800 a year of a bearing carrier for one cheek of a robot's forearm. The wrist pivots in it. Another bearing, in the opposite cheek, already fixes the wrist sideways, so this one must be free to shift along the axis.

Distances run outward from the wrist's centre. The cheek has a 63 mm bore from 34 to 39 mm. At 39 mm is a seat 77 mm across, with six M3 threads on a 70 mm circle from 30°. The bearing is 25 × 37 × 7 and lies from 34 to 41 mm. A belt pulley 22 mm across begins at 43 mm, on a shaft with a 10.5 mm spacer.

Toward the arm's front, at 180°, a cover's screw boss about 10 mm across stands 41 mm from the axis and begins at 41 mm. The bearing carries about 560 N.

The bearing has to be true to the cheek's bore but loose lengthwise. I turn pilot and bearing seat in one chucking, from 6061-T6.

The pilot is 62.96 mm across and fills the cheek's 5 mm depth. The bearing seat is 37.01 mm, a sliding fit, and runs on to 42 mm. That gives the outer ring 1 mm to shift before it meets a lip of 33 mm bore. The lip is 1 mm thick and ends at 43 mm; its bore is 11 mm wider than the pulley.

Between bearing and cheek lie 13 mm of metal, so 560 N is no concern.

A flange of 76 × 3 mm takes the six screws. At the front a flat is milled 35.5 mm from the axis. Without it, the 38 mm radius would run into the cover's boss, which begins at about 36 mm.

CAD program (OpenSCAD, mm):

```openscad
// Cheek cap.

$fn = 192;

LEAD_IN = 0.5;
SLIP = 0.04;
TIGHT = 0.02;
CLEAR = 3.4;  // M3

FORK = 34;
CHEEK_BORE = 63;
CHEEK_FLANGE = 76;
CHEEK_FLAT = 35.5;  // the flat clears the cover's front boss
CHEEK_SEAT = 39;
CHEEK_THICK = 3;
CHEEK_SCREWS = 6;
CHEEK_SCREW_CIRCLE = 70;

BEARING = 37;
LIP = 48;
LIP_BORE = 33;
LIP_RISE = 1;
LIP_EDGE = LIP_RISE / 4;

eps = 0.01;
z = CHEEK_SEAT + CHEEK_THICK;

module turned() {
    spigot = (CHEEK_BORE - SLIP) / 2;
    flange = CHEEK_FLANGE / 2;
    lip = LIP / 2;
    seat = (BEARING + TIGHT / 2) / 2;  // the 6805's outer ring floats in it (H6), so that the bearing in the opposite cheek alone fixes the wrist sideways
    bore = LIP_BORE / 2;

    rotate_extrude()
        polygon([
            // outside
            [spigot - LEAD_IN, FORK],
            [spigot, FORK + LEAD_IN],
            [spigot, CHEEK_SEAT],
            [flange - LEAD_IN, CHEEK_SEAT],
            [flange, CHEEK_SEAT + LEAD_IN],
            [flange, z - LEAD_IN],
            [flange - LEAD_IN, z],
            [lip, z],
            [lip, z + LIP_RISE - LIP_EDGE],
            [lip - LIP_EDGE, z + LIP_RISE],
            // inside
            [bore + LIP_EDGE, z + LIP_RISE],
            [bore, z + LIP_RISE - LIP_EDGE],
            [bore, z + LIP_EDGE],
            [bore + LIP_EDGE, z],
            [seat, z],
            [seat, FORK + LEAD_IN],
            [seat + LEAD_IN, FORK]
        ]);
}

module flat() {
    translate([-CHEEK_FLAT - 10, -20, CHEEK_SEAT - 0.3])
        cube([10, 40, CHEEK_THICK + 0.3 + eps]);
}

module screw_holes() {
    for (k = [0 : CHEEK_SCREWS - 1])
        rotate([0, 0, 30 + 360 * k / CHEEK_SCREWS])
            translate([CHEEK_SCREW_CIRCLE / 2, 0, CHEEK_SEAT - 0.5])
                cylinder(d = CLEAR, h = CHEEK_THICK + 0.7);
}

module cheek_cap() {
    difference() {
        turned();
        flat();
        screw_holes();
    }
}

cheek_cap();
```
